An air cylinder with 25 mm of stroke closes a clamping jaw, and this part carries its thrust, up to 126 N, from the piston rod to the jaw. Measured from the cylinder's front face with the jaw shut, the rod's end stands at 31 mm and the jaw's back face at 59 mm; the rod is 10 mm across and tapped M6, 12 mm deep, and when it retracts its end draws back into a 13 mm hole in the cylinder's mounting plate. The yearly need is 600.

The gap to fill is 59 - 31 = 28 mm, so this is a plain sleeve of that length, clamped by a long M6 screw that passes through jaw and sleeve into the rod. A threaded extension would need two threads and a locking means; the sleeve needs neither.

It is drilled and parted off from 10 mm 6061-T6 bar. The outside matches the rod and leaves 1.5 mm all round in the 13 mm hole. The 6.6 mm bore clears the screw.

The screw's clamping force loads it far more than the cylinder does. The ring section is 44 mm², so 5 kN of preload gives 113 MPa, under half the alloy's yield of about 276. Square ends matter most, because they set the jaw's alignment with the rod.

The part in CadQuery (millimetres):

```python
"""Push rod. Its jaw end lies at z = 0, and z runs toward the cylinder.

JAW_Y and CYLINDER_Y are measured from a plane 80 mm in front of the cylinder's front face.
"""

import cadquery as cq

CLEARANCE = {3: 3.4, 4: 4.5, 5: 5.5, 6: 6.6}

JAW_Y = (13, 21)
CYLINDER_Y = 80
JAW_STROKE = 25
ROD_D = 10
ROD_OUT = 6
PUSH_ROD_L = CYLINDER_Y - JAW_STROKE - ROD_OUT - JAW_Y[1]

result = (
    cq.Workplane("XY")
    .circle(ROD_D / 2)
    .circle(CLEARANCE[6] / 2)
    .extrude(PUSH_ROD_L)
)
```
